The front and sides of an eight-sided cap on a robot's tower are formed by this part, seen by everyone, rained on, and needed 100 times a year. Measured from the middle of the front face at its lower edge, the outside runs 114 mm to each side, then back at 45 degrees to 254 mm out and 140 back, straight back to 248, and inwards at 45 degrees until it meets the rear half 235 mm out and 266 back; a flat lid rests on it 103 mm up. A lamp with an M50 thread sits in the front face 54 mm up, and an M12 microphone in each side, 174 mm back and 55 mm up.

The cap is a ring of flat faces, but a closed ring can't be taken off a press brake. An open band can. This one is 2 mm 5052 sheet, laser cut flat with its holes and then bent six times by 45 degrees, with 2 mm inside radii.

The band runs about 26 mm past its last bend on each side, which gives the brake something to hold. It ends there, square to the sheet, so the joint to the rear half is a plain butt weld on a flat face that can be ground flush.

It is 103 mm high, and the lid is welded on top. The lamp's hole is 50.5 mm and the microphones' holes 12.2, all in flat faces clear of the bends, so their sealing rings lie flat. White powder coat goes on after welding.

The model, in build123d:

```python
"""Cap front.

x runs across from the middle, y back and z up from the lower edge; the front face lies at y = 94, not at 0.
CAP_TOP, LAMP_Z and MIC_Z are heights above the ground.
"""

from math import acos, sin, tan
from build123d import *

SHEET, BEND_R = 2, 2
CAP_TOP = 868
CAP_H = 105
CAP_PLAN = (94, 114, 254, 158, 438)
CAP_SEAM_Y = 125
LAMP_Z = 817
LAMP_HOLE = 50.5
MIC_Y = 268
MIC_Z = 818
DOWN = (Align.CENTER, Align.CENTER, Align.MAX)


def outline(*points):
    """A closed face through (x, y), or (x, y, radius) for a rounded corner."""
    corners = []
    for before, point, after in zip(points[-1:] + points[:-1], points, points[1:] + points[:1]):
        p = Vector(*point[:2])
        if len(point) > 2 and point[2]:
            a, b = (Vector(*before[:2]) - p).normalized(), (Vector(*after[:2]) - p).normalized()
            half = acos(a.dot(b)) / 2
            reach = point[2] / tan(half)
            corners.append((p + a * reach, p + (a + b).normalized() * (point[2] / sin(half) - point[2]), p + b * reach))
        else:
            corners.append((p,))
    edges = [Edge.make_three_point_arc(*c) for c in corners if len(c) == 3]
    edges += [Edge.make_line(a[-1], b[0]) for a, b in zip(corners, corners[1:] + corners[:1]) if (a[-1] - b[0]).length > 1e-6]
    face = Face(Wire(edges))
    return face if face.normal_at().Z > 0 else -face


def beside(points, d):
    """The line that runs d to the left of a line through points."""
    lefts = [Vector(a[1] - b[1], b[0] - a[0]).normalized() for a, b in zip(points, points[1:])]
    return [tuple(Vector(*p) + (m + n) * (d / (1 + m.dot(n))))[:2] for p, m, n in zip(points, lefts[:1] + lefts, lefts + lefts[-1:])]


def mirrored(half):
    """Points on the +x side, and back along the -x side."""
    return [*half, *((-p[0], *p[1:]) for p in half[::-1])]


def face_at(origin, out, x=None):
    return Plane(origin, x_dir=x, z_dir=out)


def drill(plane, points, d, depth):
    with Locations(*[plane.location * Pos(*p) for p in points]):
        Cylinder(d / 2, depth, align=DOWN, mode=Mode.SUBTRACT)


def octagon(plan):
    """Corners from the front round the left side, with 45 degree corner faces."""
    front, front_half, half, rear_half, rear = plan
    return mirrored([(front_half, front), (half, front + half - front_half), (half, rear - half + rear_half), (rear_half, rear)])


def rear_wedge(apex):
    return outline((0, apex), (400, apex + 400), (-400, apex + 400))


def plan_inside(plan, inset):
    corners = octagon(plan)
    return beside([corners[-1], *corners, corners[0]], inset)[1:-1]


def cap_band(mode):
    with BuildPart() as band:
        extrude(outline(*[(*p, BEND_R + SHEET) for p in octagon(CAP_PLAN)]) - outline(*[(*p, BEND_R) for p in plan_inside(CAP_PLAN, SHEET)]), CAP_H - SHEET)
        extrude(rear_wedge(CAP_SEAM_Y), CAP_H, mode=mode)
    return band.part


CAP_Z = CAP_TOP - CAP_H
LAMP_PLANE = face_at((0, CAP_PLAN[0], LAMP_Z - CAP_Z), (0, -1, 0), (1, 0, 0))
MIC_PLANES = [face_at((s * CAP_PLAN[2], MIC_Y, MIC_Z - CAP_Z), (s, 0, 0)) for s in (1, -1)]

with BuildPart() as band:
    add(cap_band(Mode.SUBTRACT))
    drill(LAMP_PLANE, [(0, 0)], LAMP_HOLE, SHEET)
    for plane in MIC_PLANES:
        drill(plane, [(0, 0)], 12.2, SHEET)

result = band.part
```
